A closed encoder sits on the tail of a motor's shaft, carried by the shaft alone. Something has to keep its case from turning, yet let it follow the shaft: about 0.15 mm along the axis as the motor warms up, and a few hundredths of a millimetre of run-out across. Any stiffness there loads the encoder's small bearings.

Heights are from the bracket's end face, rearward. The bracket has two M3 threads in that face, 37.5 mm either side of the axis. The encoder's case starts at 9 with a nose 40 mm across and 6 long, then grows to 48. It has two flats, 46 mm apart, turned 90° from the bracket's threads, each with an M3 thread at 19. Its hollow shaft, 14 mm across, turns from height 5 upward.

The surrounding cover leaves a radius of 41.5 up to height 5, and 37 above that. It reaches 95 °C. We need 10,000 a year, and screws must be reachable from the rear or the side.

Thin strip is soft across its face and stiff in its plane, and the shape uses both. The mount is one blank of 0.3 mm 301 spring steel, formed on a multi-slide.

A flat ring, 28 to 41 mm across, floats at height 7. It clears the turning shaft by 7 mm and the case's nose by 1.7 mm. Two wings step down from it to the bracket's threads; their upright legs bend in one cross direction. Two ears rise to the encoder's flats and bend in the other. Between them the case can follow run-out any way, and the flat parts flex for growth along the axis. Against turning, wings and ears work edge-on, so the case stays put.

All arms are 10 mm wide. Bends have an inside radius of 1.8 mm, six times the thickness, so the hard strip does not crack. The wing tips are rounded and end at a radius of 41.

The model, in CadQuery:

```python
"""Encoder mount. A flat ring. Two wings step down to the bracket and give way in x; two ears rise to the encoder's flats and give way in y.
z = 0 is the ring's underside, 7 mm behind the bracket's end face; z points to the rear."""

import cadquery as cq

FLANGE_T = 20
FRAME_AT, FRAME_L = FLANGE_T, 152
REAR_AT = FRAME_AT + FRAME_L
REAR_L = 38
COVER_PILOT_H = 3
COVER_AT = REAR_AT + REAR_L
ENCODER_FLATS = 46
MOUNT_T, MOUNT_BEND, MOUNT_RING, MOUNT_RING_AT = 0.3, 1.8, (28, 41), 220
WING_AT, WING_CIRCLE, WING_W, WING_LEG, EAR_AT, WING_END = COVER_AT + COVER_PILOT_H, 75, 10, 31, 232, 3.5
THREADS = {3: (0.5, 2.5, 3.4), 4: (0.7, 3.3, 4.5), 8: (1.25, 6.8, 9), 12: (1.75, 10.2, 13.5)}


def ring(bore, outside, height):
    return cq.Workplane("XY").circle(outside / 2).circle(bore / 2).extrude(height)


WING_RISE, EAR_RISE = MOUNT_RING_AT - WING_AT, EAR_AT - MOUNT_RING_AT

t, inside, outside, root = MOUNT_T, MOUNT_BEND, MOUNT_BEND + MOUNT_T, MOUNT_RING[0] / 2 + 1
tip, ear, top = WING_CIRCLE / 2 + WING_END, ENCODER_FLATS / 2, EAR_RISE + WING_END

wing_side = (
    cq.Workplane("XZ")
    .moveTo(root, 0)
    .lineTo(WING_LEG - inside, 0)
    .tangentArcPoint((WING_LEG, -inside), relative=False)
    .lineTo(WING_LEG, outside - WING_RISE)
    .tangentArcPoint((WING_LEG + outside, -WING_RISE), relative=False)
    .lineTo(tip, -WING_RISE)
    .lineTo(tip, t - WING_RISE)
    .lineTo(WING_LEG + outside, t - WING_RISE)
    .tangentArcPoint((WING_LEG + t, outside - WING_RISE), relative=False)
    .lineTo(WING_LEG + t, -inside)
    .tangentArcPoint((WING_LEG - inside, t), relative=False)
    .lineTo(root, t)
    .close()
)
ear_side = (
    cq.Workplane("YZ")
    .moveTo(root, 0)
    .lineTo(ear - inside, 0)
    .tangentArcPoint((ear + t, outside), relative=False)
    .lineTo(ear + t, top)
    .lineTo(ear, top)
    .lineTo(ear, outside)
    .tangentArcPoint((ear - inside, t), relative=False)
    .lineTo(root, t)
    .close()
)

mount = ring(*MOUNT_RING, t)
for side in (wing_side, ear_side):
    strip = side.extrude(WING_W / 2, both=True)
    for turn in (0, 180):
        mount = mount.union(strip.rotate((0, 0, 0), (0, 0, 1), turn))
mount = mount.edges("(|Z and (>X or <X)) or (|Y and >Z)").fillet(WING_END)

wing_holes = (
    cq.Workplane("XY")
    .pushPoints([(WING_CIRCLE / 2, 0), (-WING_CIRCLE / 2, 0)])
    .circle(THREADS[3][2] / 2)
    .extrude(2 * WING_RISE, both=True)
)
ear_holes = (
    cq.Workplane("XZ", origin=(0, 0, EAR_RISE))
    .circle(THREADS[3][2] / 2)
    .extrude(ENCODER_FLATS, both=True)
)

result = mount.cut(wing_holes).cut(ear_holes)
```
